- Job: joins a saw's body to its steel base plate, so that the body can swing 21° to set the cutting depth.
- Datum: the base's top face, in the blade's plane; Y runs toward the motor.
- Pin: 6 mm dowel, 40 mm long, fixed in the body and turning in this part. Its axis is 16 mm above the base, and its ends are at Y -1 and 39.
- Body's nose on the pin: Y 3.9 to 34.1, 20 mm across at the end by the blade and 18 mm at the far end.
- Room along the base: the blade slot ends 28 mm behind the pin, and a guide arm passes 11 mm ahead of it. The hood leaves 12 mm behind the pin beside the blade.
- Load: when the base catches, hands push the body forward: 100 N at Y 210, 150 N at Y 0.
- Side play shows in the cut.
- Steel chips and dust; 20,000 a year.

One U-shaped piece of 2 mm DC01 steel holds both ears, so their spacing comes from the press tool. It is welded to the base. The ears' inner faces stand at Y 3.7 and 34.3, which leaves 0.2 mm beside the nose at each end, or about 0.12 mm once the faces carry some 0.08 mm of powder coat.

Welding pulls the ears slightly, so the holes are reamed in line afterwards, to 6.04 mm for the 6 mm pin. They are masked when the part is powder coated.

Each ear is 18 mm wide and rounded about the pin, with 6 mm of metal round the hole. It fits between the blade slot and the guide arm. The front hand's offset loads the far ear most: (100 × 207 - 150 × 2.7) / 32.6 = 620 N. That bends it at 620 × 16 / (2 × 18² / 6) = 92 MPa, and the pin bears at 620 / (6 × 2) = 52 MPa. Mild steel takes both.

CAD program (CadQuery, mm):

```python
"""Hinge bracket."""

import cadquery as cq

SHEET = 2
BEND = 1.5
ARBOR_HEIGHT = 37
PIVOT = (132.5, -19)
EARS_Y = (3.7, 34.3)
EAR_R = 9
EAR_HOLE = 6.04
PIVOT_HEIGHT = ARBOR_HEIGHT + PIVOT[1]

near, far, height = EARS_Y[0] - SHEET / 2, EARS_Y[1] + SHEET / 2, PIVOT_HEIGHT - SHEET
middle = (near + far) / 2

inside = (
    cq.Workplane("XY", origin=(0, middle, SHEET))
    .box(2 * EAR_R, far - near - SHEET, height, centered=(True, True, False))
    .edges("|X and <Z")
    .fillet(BEND)
)
bracket = (
    cq.Workplane("XY", origin=(0, middle, 0))
    .box(2 * EAR_R, far - near + SHEET, height, centered=(True, True, False))
    .edges("|X and <Z")
    .fillet(BEND + SHEET)
    .cut(inside)
)

for y in (near, far):
    ear = cq.Workplane("XZ", origin=(0, y, height))
    bracket = bracket.union(ear.circle(EAR_R).extrude(SHEET / 2, both=True))
    bracket = bracket.cut(ear.circle(EAR_HOLE / 2).extrude(SHEET, both=True))

result = bracket
```
